Wanted: the last of three spur gears that carry a robot's tool-turning drive along the side of its hand. It sits at the end of a short shaft, close to a fixed bearing holder. Measure from the bearing's outer face, which is flush with the holder's end.

- Shaft: 15 mm, with a key 5 mm wide.
- A 0.5 mm shim, 20 mm across, lies against the inner ring; a circlip stands at 14 mm.
- The bearing holder is 42 mm across and does not turn.
- Mating gear: module 2, 19 teeth, 20° pressure angle, from 2 to 15 mm, axis 41 mm away.
- Room round the teeth: 53 mm across.
- Peak torque 19.6 N m both ways, at 4,050 rpm in grease.
- Take 0.05 mm off each tooth for backlash.
- The works has no flank grinder; it needs 400 gears a year.

With 41 mm centres and a 19-tooth mate this gear has 22 teeth of module 2. It is 48 mm across the tips, which fits the 53 mm room.

Those teeth are wider than the fixed bearing holder beside them, so they must not run up to it. They start 3 mm from its end and finish at 14 mm, which makes them 11 mm wide and keeps them inside the mate's width. A hub 26 mm across bridges the gap and rests on the shim, and the circlip holds the other face. The gear is thus located both ways without a screw.

The peak tooth force is 19.6/0.022 = 890 N over 11 mm. The 15 mm bore has a broached keyway, with more than 9 mm of steel between it and the tooth roots.

Tempered 42CrMo4 is hobbed and nitrided. No quench means little distortion, so the flanks stay as cut; only the bore is ground, from the pitch line.

The model, in CadQuery:

```python
"""Lay gear. z runs along the shaft toward the circlip; the bearing's outer face lies at z = 76."""

from math import acos, cos, degrees, pi, radians, sin, tan
import cadquery as cq

LEAD = 0.6  # lead-in chamfer
BACKLASH = 0.05  # off each tooth
WRIST_MODULE = 2
TRANSFER_TEETH = 22  # lay shaft
CARTRIDGE_OUT = 76
TRANSFER_IN, TRANSFER_OUT = 79, 90  # faces of the transfer gears
BORE = 15
KEY_WIDTH, KEY_HEIGHT, KEY_DEPTH = 5, 5, 3  # DIN 6885: width, height, depth in the shaft


def polar(r, angle):
    return r * cos(radians(angle)), r * sin(radians(angle))


def involute(module, teeth, r):
    """Half the angle of a 20 degree tooth at radius r, in degrees."""
    base = module * teeth / 2 * cos(radians(20))
    roll = acos(min(base / r, 1))
    return degrees((pi / 2 - BACKLASH / module) / teeth + tan(radians(20)) - radians(20) - tan(roll) + roll)


def tooth_gaps(module, teeth, start, end):
    """The gaps of a spur gear that has a tooth on +x."""
    pitch = module * teeth / 2
    root, tip = pitch - 1.25 * module, pitch + 1.1 * module
    foot = max(pitch * cos(radians(20)), root + 0.3 * module)
    flank = [polar(r, 180 / teeth - involute(module, teeth, r)) for r in (foot, pitch, tip)]
    corner = polar(root, 0.75 * (180 / teeth - involute(module, teeth, foot)))
    low_flank = [(x, -y) for x, y in flank]
    gap = (
        cq.Workplane("XY", origin=(0, 0, start))
        .moveTo(corner[0], -corner[1])
        .lineTo(*corner)
        .lineTo(*flank[0])
        .threePointArc(flank[1], flank[2])
        .lineTo(tip + 1, 0)
        .lineTo(*low_flank[2])
        .threePointArc(low_flank[1], low_flank[0])
        .close()
        .extrude(end - start)
        .val()
    )
    return (
        cq.Workplane("XY")
        .polarArray(0, 180 / teeth, 360, teeth)
        .eachpoint(lambda loc: gap.moved(loc))
    )


def tip_radius(module, teeth):
    return module * (teeth + 2) / 2


hub_end = CARTRIDGE_OUT + 0.5
bore_radius = BORE / 2
tip = tip_radius(WRIST_MODULE, TRANSFER_TEETH)

# half section (r, z) of the blank
blank = (
    cq.Workplane("XZ")
    .polyline([
        (bore_radius, hub_end + LEAD),
        (bore_radius + LEAD, hub_end),
        (13, hub_end),
        (13, TRANSFER_IN),
        (tip - LEAD, TRANSFER_IN),
        (tip, TRANSFER_IN + LEAD),
        (tip, TRANSFER_OUT - LEAD),
        (tip - LEAD, TRANSFER_OUT),
        (bore_radius, TRANSFER_OUT),
    ])
    .close()
    .revolve(360, (0, 0), (0, 1))
)

keyway_reach = bore_radius - KEY_DEPTH + KEY_HEIGHT + 0.2
keyway = (
    cq.Workplane("XY", origin=(0, 0, hub_end))
    .box(keyway_reach, KEY_WIDTH, TRANSFER_OUT - hub_end, centered=(False, True, False))
)

wheel = (
    blank
    .cut(tooth_gaps(WRIST_MODULE, TRANSFER_TEETH, TRANSFER_IN, TRANSFER_OUT))
    .cut(keyway)
)

result = wheel
```
